- First reduction in a robot wrist drive: takes power from a motor's gear to a parallel shaft.
- Mate: 30 teeth, module 1, 20° pressure angle, 10.5 mm wide, 33 mm away between centres. The ratio is 1.2 to 1, slowing down.
- Shaft: 9 mm seat, 10 mm long from a shoulder, with a key 3 mm wide and 8 mm long that stands 1.2 mm proud. The shoulder is 10 mm across, and flat out to 9.7 mm. A screw with a 14 mm washer goes into the shaft's end, which has a 0.5 mm chamfer.
- The mate's teeth start level with the shaft's shoulder.
- Pocket round the gear: 40 mm across.
- Torque on this shaft: 1 N m steady, 1.9 N m peak, both ways, at up to 3,600 rpm.
- Packed in grease for life. 1,500 a year.

A ratio of 1.2 with 30 teeth means 36, and (30 + 36) / 2 gives the 33 mm centre distance. The tips are then 38 mm across, 1 mm clear of the pocket all round.

The teeth are lightly loaded: 1.9 / 0.018 = 106 N at the peak. Wear over years of reversing is what counts, so the gear is 16MnCr5, turned, hobbed, case-hardened and ground in the bore. Each tooth is 0.06 mm thin, for backlash.

It is a plain disc, 10.5 mm wide like its mate. That is also 0.5 mm longer than the shaft's seat, so the washer presses on the gear and not on the shaft's end. The bore is chamfered by only 0.1 mm at the end that meets the shoulder. A chamfer of 0.5 mm would open it to 10 mm there, but the shoulder is flat only out to 9.7 mm, so the gear would have no flat face to stand on and the screw would wedge it over the shoulder's edge. At 0.1 mm a flat ring is left from 9.2 to 9.7 mm, and the chamfer on the shaft's end is enough to start the gear.

The keyway is 3.05 mm wide, so that it still slides over the key after hardening, and leaves 0.2 mm above it.

CAD program (CadQuery, mm):

```python
"""J5 shaft gear."""

import math
import cadquery as cq

MODULE = 1
J5_FIRST_WHEEL = 36
PINION_WIDTH = 10.5
SHAFT = 9
KEY = 3
BACKLASH = 0.06  # off each spur tooth
BORE_EDGE = 0.1  # small, so that the gear keeps a flat ring to stand on against the shaft's shoulder
SMALL_KEYWAY = (KEY + 0.05, SHAFT / 2 + 1.4)  # DIN 6885, width D10: it still slides over the key after hardening


def polar(r, angle):
    return r * math.cos(math.radians(angle)), r * math.sin(math.radians(angle))


def even(count, first=0):
    return [first + 360 * k / count for k in range(count)]


def tip(module, teeth):
    return module * (teeth + 2)


def half_tooth(module, teeth, r, backlash=BACKLASH):
    """Half the angle of a 20 degree involute tooth at a radius."""
    pitch_r, involute = module * teeth / 2, lambda angle: math.tan(angle) - angle
    pressure = math.radians(20)
    return math.degrees((math.pi * module / 4 - backlash / 2) / pitch_r + involute(pressure) - involute(math.acos(min(1, pitch_r * math.cos(pressure) / r))))


def toothed(module, teeth, width):
    root, top = module * (teeth / 2 - 1.25), tip(module, teeth) / 2
    foot = max(root, module * teeth / 2 * math.cos(math.radians(20)))

    def flank(middle, side):
        return [polar(r, middle + side * half_tooth(module, teeth, r)) for r in (root, foot, (foot + top) / 2, top)]

    outline = cq.Workplane("XY").moveTo(*flank(-360 / teeth, 1)[0])
    for middle in even(teeth):
        up, down = flank(middle, -1), flank(middle, 1)
        outline = outline.lineTo(*up[0])
        if foot > root:
            outline = outline.lineTo(*up[1])
        outline = outline.threePointArc(up[2], up[3]).lineTo(*down[3]).threePointArc(down[2], down[1])
        if foot > root:
            outline = outline.lineTo(*down[0])
    return outline.close().extrude(width)


width, depth = SMALL_KEYWAY
keyway = cq.Workplane("XY").box(depth, width, PINION_WIDTH, centered=(False, True, False))
bore = cq.Workplane("XY").circle(SHAFT / 2).extrude(PINION_WIDTH)

gear = (
    toothed(MODULE, J5_FIRST_WHEEL, PINION_WIDTH)
    .cut(bore)
    .edges(cq.selectors.NearestToPointSelector((0, 0, 0)))
    .chamfer(BORE_EDGE)
    .cut(keyway)
)

result = gear
```
